An air cylinder's rod eye, 6 mm thick with a 10 mm bore, must swing freely on a fixed pivot that stands out from a flat aluminium support. Measured from the support's outer face, the middle of the eye lies 25.5 mm out; an M6 bolt runs through support and pivot, with an 18 mm washer beyond the eye. The cylinder normally pushes with 129 N, but a falling mechanism can put 1,700 N on the eye, square to the bolt. Two pivots a year are needed, for indoor use.

The eye hangs well out from its support, so the shock load tips the pivot with 1,700 × 25.5 = 43 N m. That sets the foot's size. A 24 mm collar, less the 0.5 mm chamfer round its foot, gives the bolt an 11.5 mm arm, and 3.8 kN of clamping holds it down, which an M6 bolt can supply.

It is one turned piece of 6061 with a 6.2 mm bore. The collar is 22.35 mm long and ends at a 9.9 mm journal, 0.1 mm under the eye's bore. The journal is 6.3 mm long, so the washer clamps on its end and leaves the 6 mm eye 0.3 mm of float.

At the journal's root the bending is 1,700 × 3.15 = 5.4 N m, or 66 MPa in the tube section, without counting the bolt.

CAD program (CadQuery, mm):

```python
"""Bracket sleeve."""

import cadquery as cq

PLATE = 6
CHAMFER = 0.5
RAIL_W = 25.4
RAIL_Y = 310
RAIL_OUT = RAIL_Y + RAIL_W / 2
LINK_Y = 354.2
SLEEVE_JOURNAL = 9.9
SLEEVE_PLAY = 0.3
FRONT_Y = LINK_Y - PLATE / 2

collar = FRONT_Y - RAIL_OUT - PLATE - SLEEVE_PLAY / 2
journal = PLATE
diameter = SLEEVE_JOURNAL
thread = 6
collar_d = 24

result = (
    cq.Workplane("XY")
    .circle(collar_d / 2)
    .extrude(collar)
    .faces("<Z")
    .edges()
    .chamfer(CHAMFER)
    .faces(">Z")
    .workplane()
    .circle(diameter / 2)
    .extrude(journal + SLEEVE_PLAY)
    .faces(">Z")
    .edges()
    .chamfer(CHAMFER)
    .faces(">Z")
    .workplane()
    .hole(thread + 0.2)
)
```
